We need the name plate for a men's bracelet, 20,000 a year. It lies on the back of a wrist 160 to 180 mm round and takes an engraving on a clear face of at least 35 by 10 mm.

A link band hangs from each end. The two pin axes are 47 mm apart, measured along the plate. The first link at each end is 6.85 mm wide, sits centrally on the pin and swings on it; its end reaches up to 1.53 mm from the pin axis. Side links run either side of it, flush with a band 12 mm wide. Their nearest pins are 3.3 mm from ours, and their ends also reach 1.53 mm.

The pins are bought split pins, 1.1 mm by 11.5 mm, with a sprung end 1.35 mm across when free. A jeweller must be able to punch them out. The band can pull with 100 N. Expect sweat and sea water against bare skin.

The plate has to follow the wrist, hold two swinging links and stay plain between them. I make it from 316L strip, blanked, then curved to a 60 mm radius on the wrist side.

A pull of 100 N acts 4.5 mm from the middle of the curve. At 12 by 2.5 mm the section sees 36 MPa in bending, and 0.65 mm of metal is left above and below each pin hole.

A notch 7 mm wide and 3.5 mm deep at each end leaves two ears. It runs 2.25 mm behind the pin, so the link's 1.53 mm reach clears at any angle. The ears stop 1.25 mm past the pin, clear of the side links. Holes are 1.2 mm right through: the split pin's sprung end is squeezed there, and a punch can reach it.

The notches are milled to size and the holes drilled after curving, so the ears line up. Left as cut, their edges would be sharp, on the wrist side too, and could scratch the skin. So the edges of the outline and of the notches, on both faces and at the ear tips, are rounded to 0.3 mm, leaving a face about 43 by 11.4 mm. The hole mouths in the plate's flanks are broken by 0.1 mm. The notches' inner corners have the 0.3 mm radius too; it starts 1.95 mm behind the pin, still clear of the link.

The model, in CadQuery:

```python
"""ID plate."""

from math import cos, degrees, radians, sin
import cadquery as cq

WIDTH = 12
SIDE_W = 2.5
ROW_GAP = WIDTH - 2 * SIDE_W
OVERHANG = 1.25  # pin to the end of a link or of the plate
BORE = 1.2
PLATE_T = 2.5
PLATE_R = 60  # wrist side
PLATE_MID_R = PLATE_R + PLATE_T / 2
PLATE_PIN_ANGLE = 22  # from the middle to each pin
PLATE_END_ANGLE = PLATE_PIN_ANGLE + degrees(OVERHANG / PLATE_MID_R)
NOTCH_DEPTH = 3.5
PLATE_EDGE_R = 0.3
BORE_EDGE = 0.1  # breaks the hole mouths in the flanks


def arc_point(radius, angle):
    """A point on the plate's curve, at an angle from the middle."""
    a = radians(angle)
    return (radius * sin(a), PLATE_MID_R - radius * cos(a))


def plate_pin(side):
    """The place of a pin in the plate: x runs on along the band."""
    x, y = arc_point(PLATE_MID_R, PLATE_PIN_ANGLE)
    a = radians(PLATE_PIN_ANGLE)
    sign = -1 if side == "left" else 1
    return cq.Plane(origin=(sign * x, y, 0), xDir=(sign * cos(a), sin(a), 0), normal=(0, 0, 1))


plate = (
    cq.Workplane("XY")
    .moveTo(*arc_point(PLATE_R, -PLATE_END_ANGLE))
    .threePointArc(arc_point(PLATE_R, 0), arc_point(PLATE_R, PLATE_END_ANGLE))
    .lineTo(*arc_point(PLATE_R + PLATE_T, PLATE_END_ANGLE))
    .threePointArc(
        arc_point(PLATE_R + PLATE_T, 0), arc_point(PLATE_R + PLATE_T, -PLATE_END_ANGLE)
    )
    .close()
    .extrude(WIDTH / 2, both=True)
)

pins = [plate_pin(side) for side in ("left", "right")]
for pin in pins:
    notch = cq.Workplane(pin).moveTo(OVERHANG, 0).box(2 * NOTCH_DEPTH, 2 * PLATE_T, ROW_GAP)
    plate = plate.cut(notch)

plate = plate.edges().fillet(PLATE_EDGE_R)  # after the notches, so their edges are rounded too

for pin in pins:
    bore = cq.Workplane(pin).circle(BORE / 2).extrude(WIDTH, both=True)
    plate = plate.cut(bore)

# The holes are the smallest circles in the flanks
mouths = plate.faces("<Z or >Z").edges(cq.selectors.RadiusNthSelector(0))
plate = mouths.chamfer(BORE_EDGE)

result = plate
```
